Roller trolleys carry pipe along a low floor track made of two parallel beams. This part holds the beams apart.
- Beams: square tube 80 x 80 x 2 mm, on the floor, centres 450 mm apart, so their facing sides are 370 mm apart.
- Some ties also take two floor lugs, each 50 mm wide, against one long side at floor level, 150 mm either side of the middle.
- A loaded trolley weighs 2.25 kN. A shove of a fifth of that, 0.45 kN, may push the beams apart or together. It comes in at the wheel rails on top of the beams, 100 mm above the floor.
- Trolley parts pass overhead, as low as 84 mm above the floor.
- Dusty workshop, damp storage between hires.
- 1,000 a year.

The load is small, so the tie's real task is to keep two beams parallel and upright. I use the beams' own stock, 80 x 80 x 2 mm galvanised tube, sawn square to 370 mm. The shop then buys and stores one section for both.

At full beam height the tie meets each beam over its whole side. Welded there, it holds the beam against rolling as well as spreading, which a flat strip would not. It also stands on the floor with the beams and gives the lugs a flat side to be welded to. Its top, at 80 mm, stays 4 mm under the lowest trolley part.

Welding burns the zinc off, and the fume is harmful. So the zinc is ground back at the joints first, and the welding is done under extraction. Zinc-rich paint then covers the welds and the bare steel around them against the damp.

The section is 80² − 76² = 624 mm², so 0.45 kN makes 0.7 MPa along the tie. The shove acts 60 mm above the tie's axis, and its 27 N·m on a section modulus of 15,800 mm³ adds at most 1.7 MPa, which makes 2.4 MPa in all. Strength doesn't choose this tube; the shared stock and the weld faces do. There are no holes, so either end and any side will do.

CAD program (FreeCAD, mm):

```python
"""Track tie."""

import FreeCAD as App
import Part
from FreeCAD import Vector

TRACK_TUBE = 80
TUBE_WALL = 2
TUBE_R = 3
GAUGE = 450
TIE_L = GAUGE - TRACK_TUBE
width = TRACK_TUBE
height = TRACK_TUBE
length = TIE_L


def rounded_bar(w, h, r):
    bar = Part.makeBox(w, length, h, Vector(-w / 2, -length / 2, (height - h) / 2))
    long_edges = [e for e in bar.Edges if abs(e.CenterOfMass.y) < 0.001]
    return bar.makeFillet(r, long_edges)


outer = rounded_bar(width, height, TUBE_R)
inner = rounded_bar(width - 2 * TUBE_WALL, height - 2 * TUBE_WALL, TUBE_R - TUBE_WALL)
tube = outer.cut(inner)

result = tube
Part.show(result)
```
